The rear cover of the robot's power unit swings down by 70° about a crosswise axis. Design the fixed half of its hinge; each machine has one left and one right, 80 a year. Take the swing axis as datum, x forward. The steel floor tray's top face lies 11 mm below the axis and its rear edge 29 mm in front of it. The cover's arm runs beside your part on a pivot screw with an M10 thread, 12 mm long. The cover's lower edge sweeps round the axis from above to the rear at 23 mm radius. Cover and struts load each hinge with about 150 N. It must survive wet sites.

The load is small, so the part is shaped by its space: it has to stand on the tray and still put the axis 29 mm behind the tray's edge. I laser-cut a bracket from 10 mm S235 and weld it to the tray.

The foot lies on the tray for 50 mm. At 150 N on an axis 29 mm behind the edge, that is ample for the weld. From there the bracket rises to a rounded eye round the axis.

The tray's top is only 11 mm below the axis, so behind the edge the eye drops to 15 mm below it. That leaves 10 mm of metal all round the hole. The eye's rear corners are rounded by 12 mm and stay within about 16 mm of the axis, inside the cover's 23 mm sweep.

The hole is tapped M10 through the full 10 mm, so the pivot screw needs no nut.

Bare S235 would rust on wet sites, so bracket and tray are painted after welding, with the thread masked.

CAD program (CadQuery, mm):

```python
"""Tray hinge, drawn lying down: origin on the swing axis, x forward, y up, thickness along z."""

import cadquery as cq

CHASSIS_T = 15
CHASSIS_TOP = 360
TRAY_Z = CHASSIS_TOP + CHASSIS_T
TRAY_T = 6
TRAY_REAR = -655
FLOOR_Z = TRAY_Z + TRAY_T
HINGE_X = -684
HINGE_Z = 392
HINGE_T = 10


x, z = TRAY_REAR - HINGE_X, FLOOR_Z - HINGE_Z
part = (
    cq.Workplane("XY")
    .polyline([(x + 50, z), (x + 50, z + 8), (10, 15), (-15, 15), (-15, -15), (x - 1, -15), (x - 1, z)])
    .close()
    .extrude(HINGE_T)
    .edges("|Z and <X")
    .fillet(12)
    .edges(cq.selectors.NearestToPointSelector((10, 15, HINGE_T / 2)))
    .fillet(20)
    .edges(cq.selectors.NearestToPointSelector((x + 50, z + 8, HINGE_T / 2)))
    .fillet(3)
    .faces(">Z")
    .workplane(origin=(0, 0, 0))
    .hole(10)
)

result = part
```
